Grippers bolt to this last rotating piece of a palletizing robot, to ISO 9409-1-50-4-M6: four M6 on a 50 mm circle, a 31.5 mm recess and a 6 mm pin hole. Measured up from the gripper's face, the bearing's inner ring and a hub lie at 20 mm. The hub has a 14 mm recess on the axis, and eight M5 screws come down through it on a 24 mm circle, reaching 7 mm past that level. A lip seal for a 42 mm shaft sits in a fixed cap whose underside is at 15.5 mm; M3 screw heads stand 3 mm below the cap. The fixed housing above has a 4 mm gauge hole in its side, at 28 mm; with the flange at zero, one in this piece must lie straight below it. The load is 12 kg, hanging 170 mm below and accelerated at 25 m/s², with 56 N m of torque. Dust and splashes outside, grease inside. 300 a year.

Everything here is round and must run true, so it is turned from C45 bar and then drilled; nickel protects the bare faces and the seal's track.

The plate is 75 mm across, not the standard's 63 mm, so grippers centre in the recess; it is 11.5 mm thick. That leaves 4 mm under the cap, so the M3 heads pass with 1 mm to spare. A 42 mm neck rises through the seal and clamps the bearing's inner ring; a 14 mm stub centres it in the hub.

Grease must not reach the gripper. The M5 holes are therefore blind, with 2.6 mm of steel left above the standard recess, and 1.3 mm under the drill's point. The M6 threads can go right through, because on their 50 mm circle they come out beside the neck, outside the seal. No gripper screw may stand out above the plate, though: 15.5 mm in, it would run into the seal. At the neck's upper end, 20 mm above the gripper's face, the swinging load makes 12 × 25 × 0.19 = 57 N m, small for a 42 mm neck. A 4 mm hole in the rim takes a gauge for the zero position.

CAD program (CadQuery, mm):

```python
"""Tool flange. z points up, and the gripper's face lies at z = -82."""

import cadquery as cq

EDGE_BREAK = 0.4  # chamfer at the mouths of the gripper's holes
PITCH = {5: 0.8}

J4_BEARING_Z = -52
FLANGE_TOP = -70.5
FLANGE_Z = -82
J4_BARREL = 75
CUP_PCD = 24
J4_BEARING = (35, 60, 10)
J4_NECK = 42
FLANGE_ZERO_HOLE = (4, 4.5)  # diameter, depth; a two-pin gauge enters it and the housing's with the flange at 0
FLANGE_ZERO_Z = -76
FLANGE_CUP_TAPS = (5, 9)  # thread, depth
FLANGE_TOOL_TAPS = 6  # ISO 9409-1-50-4-M6
FLANGE_PIN_HOLE = (6, 8)  # ISO 9409-1-50-4-M6
FLANGE_PCD = 50
FLANGE_RECESS, FLANGE_RECESS_DEEP = 31.5, 6  # ISO 9409-1-50-4-M6

J4_RACE_Z = J4_BEARING_Z - J4_BEARING[2]
HUB_PILOT = 14

# Barrel, neck and pilot
result = (
    cq.Workplane("XY", origin=(0, 0, FLANGE_Z))
    .circle(J4_BARREL / 2)
    .extrude(FLANGE_TOP - FLANGE_Z)
    .edges("%CIRCLE")
    .chamfer(1)
    .faces(">Z")
    .workplane()
    .circle(J4_NECK / 2)
    .extrude(J4_RACE_Z - FLANGE_TOP)
    .faces(">Z")
    .edges()
    .chamfer(0.7)
    .faces(">Z")
    .workplane()
    .circle(HUB_PILOT / 2 - 0.01)
    .extrude(3)
    .faces(">Z")
    .edges()
    .chamfer(0.5)
)

# Recess in the gripper's face
result = (
    result.faces("<Z")
    .workplane()
    .circle(FLANGE_RECESS / 2)
    .cutBlind(-FLANGE_RECESS_DEEP)
    .faces("<Z")
    .edges(cq.selectors.RadiusNthSelector(0))
    .chamfer(0.5)
)

# Cup taps, with the tap drill running on below the thread
thread, depth = FLANGE_CUP_TAPS
pitch = PITCH[thread]
result = (
    result.copyWorkplane(cq.Workplane("XY", origin=(0, 0, J4_RACE_Z)))
    .polarArray(CUP_PCD / 2, 0, 360, 8)
    .cboreHole(thread - pitch, thread, depth, depth + 3 * pitch)
)

# Tool taps and pin hole
result = (
    result.faces("<Z")
    .workplane(origin=(0, 0, 0))
    .polarArray(FLANGE_PCD / 2, 45, 360, 4)
    .cskHole(FLANGE_TOOL_TAPS, FLANGE_TOOL_TAPS + 2 * EDGE_BREAK, 90)
    .faces("<Z")
    .workplane(origin=(0, 0, 0))
    .pushPoints([(FLANGE_PCD / 2, 0)])
    .cskHole(FLANGE_PIN_HOLE[0], FLANGE_PIN_HOLE[0] + 2 * EDGE_BREAK, 90, FLANGE_PIN_HOLE[1])
)

# Zero hole in the side of the barrel
result = (
    result.copyWorkplane(cq.Workplane("YZ", origin=(J4_BARREL / 2, 0, 0)))
    .pushPoints([(0, FLANGE_ZERO_Z)])
    .hole(*FLANGE_ZERO_HOLE)
)
```
